Design the idler shaft at the head of a chain-driven lift. Taking the sprocket's mid-plane as datum, two pillow block bearings with 20 mm bores have their centres 58 mm to either side; their inner rings reach from 45.3 to 78 mm. The sprocket has a 25 mm bore, teeth 7.2 mm wide and a hub that extends 26 mm to the left. Its 8 mm keyway takes a key 22 mm long, centred 13 mm left of the datum. An M6 set screw in the hub, 16 mm left of the datum and a quarter turn from the key, bears on the shaft. The sprocket must stay on its plane, and the shaft must not wander between the bearings. The chain pulls down with up to 3.7 kN at the datum, and the shaft turns at up to 180 rpm, reversing all day in a dusty column. One is needed per machine, 120 a year.

The pull sits midway between bearings 116 mm apart, so the bending moment is 3,700 N x 0.116 m / 4 = 107 N m. A 25 mm section weakened by the keyseat has about 1.25 cm³, which gives 86 MPa. That is comfortable for C45 steel, even with the load turning round the shaft.

I turn it from both ends, 160 mm long. The 25 mm middle ends 45.2 mm from the datum, so its shoulders stand 0.1 mm from the inner rings and locate the shaft endways. The 20 mm journals run 2 mm past the rings.

A 32 mm collar begins 3.6 mm right of the datum, exactly where the sprocket's face must rest. The sprocket slides on from the left against it, and the set screw in its hub keeps it from sliding back. The milled keyseat is 22 mm long and 4 mm deep. Both diameters are 0.02 mm under size for a sliding fit, and chamfers lead the parts on.

The part in OpenSCAD (millimetres):

```openscad
// Top shaft, drawn upright: z runs along it to the right, from the sprocket's mid-plane.

$fn = 96;

SPROCKET_T = 7.2;
SPROCKET_KEY_AT = -13;
SHAFT_D = 25;
COLLAR_D = 32;
JOURNAL_D = 20;
SLIP = 0.02;
KEY_W = 8;
KEY_H = 7;
KEY_DEPTH = 4;
SPROCKET_KEY_L = 22;
JOURNAL_AT = 45.2;
TOP_SHAFT_L = 160;
TOP_COLLAR_TO = 15;

module rod(d, start, end, chamfer = 0) {
    hull() {
        translate([0, 0, start])
            cylinder(d = d - 2 * chamfer, h = end - start);
        translate([0, 0, start + chamfer])
            cylinder(d = d, h = end - start - 2 * chamfer);
    }
}

module keyseat(length, at, height = KEY_H) {
    translate([SHAFT_D / 2 - KEY_DEPTH, 0, at])
        rotate([90, 0, 90])
            linear_extrude(height)
                hull()
                    for (side = [-1, 1])
                        translate([0, side * (length - KEY_W) / 2])
                            circle(d = KEY_W);
}

difference() {
    union() {
        rod(SHAFT_D - SLIP, -JOURNAL_AT, JOURNAL_AT, chamfer = 0.5);
        rod(JOURNAL_D - SLIP, -TOP_SHAFT_L / 2, TOP_SHAFT_L / 2, chamfer = 1);
        rod(COLLAR_D, SPROCKET_T / 2, TOP_COLLAR_TO);
    }
    keyseat(SPROCKET_KEY_L, SPROCKET_KEY_AT);
}
```
